Buoyancy for the starboard float of a 4.5 kg pool robot, which must stay afloat if the shell leaks.

Millimetres: x outboard from amidships, y aft, z up from the ground.
- Shell's inside: x 156 to 218.5 at the top, sides drafted 1.5°; floor z 4; stern y 251.5; bow sweeping up from y −153 at R98.5.
- Wheel supports hang in it at y −190 and 218, 51 wide, down to z 80.5. Leads pass above z 104.
- Drain holes in the floor at (176, −143) and (186, 205). The shell's outer side bulges 2 above about z 56, and water collects there.
- The robot is heavy at the stern, and its bow motor is on the port side, so this bow must give less lift than a full one.
- 30,000 a year.

Half the robot's weight needs about 2.25 litres. The full-depth length, 385 × 58 × 98 mm, gives 2.2, and the bow adds a little more than the cut-outs take, so the block fills the shell up to z 102. It is moulded in closed-cell foam, which takes up little water, and glued in.

Two saddles, 56 mm wide, drop to z 79 and clear the supports by 1.5 mm. Ahead of y −135 the foam is cut away below z 52. That space floods, which takes lift from this bow and trims the robot level. A 10 mm vent rises from it into the front saddle, since trapped air would keep the lift. The cut also leaves the front drain open.

At the rear drain a slot 10 mm wide runs outboard and up to z 56. It leads the water from behind the bulge to the hole.

The block rests on the shell's floor, with a gap of 0.5 mm at its sides and ends. Without the gap, on sides that slope by 1.5°, 0.1 mm of glue or oversize on each side holds it 4 mm too high, and it meets the supports. The gap costs about 0.04 litres, which the top at z 102 gives back, still below the leads.

The part in build123d (millimetres):

```python
"""Starboard foam. It is built with x outboard; the last step mirrors it, so the finished block lies at negative x."""

import math
from functools import cache
from build123d import *

WALL = 2.5
DRAFT = 1.5
RIB_DRAFT = 0.6
KEEL_Z = 1.5
RIM_Z = 119  # where the deck meets the floats
BOW_Y, STERN_Y = -190, 218
HULL_IN, HULL_OUT, HULL_STERN = 153.5, 221, 254
QUARTER_R = 42
HULL_PLAN = [(HULL_IN, HULL_STERN, 11), (HULL_IN, -198, 80), (170, -250, 12), (HULL_OUT, -253, 28), (HULL_OUT, HULL_STERN, QUARTER_R)]
BILGE_R = 8
FOREFOOT_Y, FOREFOOT_R = -153, 101
STEP_Z = 46
STEP_H = 10
FEET = [(176, -143), (186, 30), (186, 205)]
FOAM_TOP, SADDLE_Z, SADDLE_W = 102, 79, 54  # the foam is low under the drives
FOAM_GAP = 0.5  # to the shell's sides and ends, so that glue or oversize doesn't hold the foam too high
TRIM_Y, TRIM_Z, TRIM_VENT = -135, {"port": 28, "starboard": 52}, 8  # ahead of and below these the bows flood, which trims it level
LIMBER_W = 10  # a slot in the foam leads the water from behind the topsides to the stern's drain
UP = (Align.CENTER, Align.CENTER, Align.MIN)
DOWN = (Align.CENTER, Align.CENTER, Align.MAX)


def slope(degrees):
    return math.tan(math.radians(degrees))


def grown(corners, grow):
    """Corners (x, y, radius), anticlockwise, with the sides between them moved out by grow."""
    points = [Vector(x, y) for x, y, _ in corners]
    pairs = list(zip(points, points[1:] + points[:1]))
    way = math.copysign(1, sum(a.cross(b).Z for a, b in pairs))
    sides = [(b - a).normalized() for a, b in pairs]
    moved = []
    for point, (_, _, r), before, after in zip(points, corners, sides[-1:] + sides, sides):
        turn = before.cross(after).Z * way
        if abs(turn) > 1e-6:
            corner = point + (before + after).cross(Vector(0, 0, way)) * (grow / (1 + before.dot(after)))
            moved.append((corner.X, corner.Y, max(r + math.copysign(1, turn) * grow, 0.5) if r else 0))
    return moved[::int(way)]


def outline(corners, grow=0):
    """A face through corners (x, y, radius), with its sides moved out by grow."""
    corners = grown(corners, grow)
    with BuildSketch() as sketch:
        Polygon(*(corner[:2] for corner in corners), align=None)
        for x, y, r in corners:
            if r:
                fillet(sketch.vertices().sort_by_distance((x, y))[0], r)
    return sketch.face()


def oblong(x0, x1, y0, y1, r=0):
    return [(x0, y0, r), (x1, y0, r), (x1, y1, r), (x0, y1, r)]


def raised(face, base, height, draft=DRAFT):
    """The face drawn up from the height or plane base, narrowing by the draft."""
    plane = base if isinstance(base, Plane) else Plane.XY.offset(base)
    solid = Solid.extrude_taper(face, (0, 0, height), draft) if draft else Solid.extrude(face, (0, 0, height))
    return plane * solid


def sunk(face, top, depth, draft=DRAFT):
    """The face drawn down from the height or plane top, narrowing by the draft."""
    plane = top if isinstance(top, Plane) else Plane.XY.offset(top)
    return plane * raised(face, 0, depth, draft).mirror(Plane.XY)


def peg(d, height, draft=RIB_DRAFT, mode=Mode.ADD):
    """A round post or core pin at the current locations, d across there; it runs up or down by height and narrows by the draft."""
    end = d / 2 - abs(height) * slope(draft)
    if height > 0:
        Cone(d / 2, end, height, align=UP, mode=mode)
    else:
        Cone(end, d / 2, -height, align=DOWN, mode=mode)


HULL_TOP = RIM_Z + 1  # the body is drawn to a little past the rim, and the foam is cut from it at FOAM_TOP


@cache
def float_body(inset):
    """A float without its fittings: drafted sides, a forefoot that sweeps up, round bilges."""
    r = FOREFOOT_R - inset
    with BuildPart() as body:
        add(sunk(outline(HULL_PLAN, -inset), HULL_TOP, HULL_TOP))
        with BuildSketch(Plane.YZ):
            Polygon(*[(y, z) for y, z, _ in oblong(FOREFOOT_Y - r, 300, KEEL_Z + inset, HULL_TOP + 5)], align=None)
            fillet(vertices().sort_by_distance((FOREFOOT_Y - r, KEEL_Z))[0], r)
        extrude(amount=300, mode=Mode.INTERSECT)
        bottom = body.faces().filter_by(lambda f: f.normal_at().Z < -0.3)
        shared = bottom[0].edges().filter_by(lambda e: e in bottom[1].edges())
        fillet([e for f in bottom for e in f.edges() if e not in shared], BILGE_R - inset)
    return body.part


@cache
def foam(side):
    """Closed-cell foam, glued into the hull. Its forefoot is cut away, with a vent above, and a slot keeps the stern's drain open"""
    drain_x, drain_y = FEET[2]
    with BuildPart() as block:
        add(Pos(Z=-FOAM_GAP) * float_body(WALL + FOAM_GAP))  # lowered, so that it rests on the shell's floor
        split(bisect_by=Plane.XY.offset(FOAM_TOP), keep=Keep.BOTTOM)
        add([sunk(outline(oblong(100, 260, y - SADDLE_W / 2 - 1, y + SADDLE_W / 2 + 1)), FOAM_TOP + 1, FOAM_TOP + 1 - SADDLE_Z, 2) for y in (BOW_Y, STERN_Y)]
            + [raised(outline(oblong(100, 260, -300, TRIM_Y)), 0, TRIM_Z[side], 2)], mode=Mode.SUBTRACT)
        with Locations((FEET[1][0], BOW_Y, SADDLE_Z)):
            peg(TRIM_VENT + 2, TRIM_Z[side] - SADDLE_Z, 1, Mode.SUBTRACT)
        limber = oblong(drain_x - LIMBER_W / 2, 260, drain_y - LIMBER_W / 2, drain_y + LIMBER_W / 2)
        add(raised(outline(limber), 0, STEP_Z + STEP_H, 1), mode=Mode.SUBTRACT)
    return block.part


port_piece = foam("starboard")

with BuildPart() as piece:
    mirror(port_piece, Plane.YZ)

result = piece.part
```
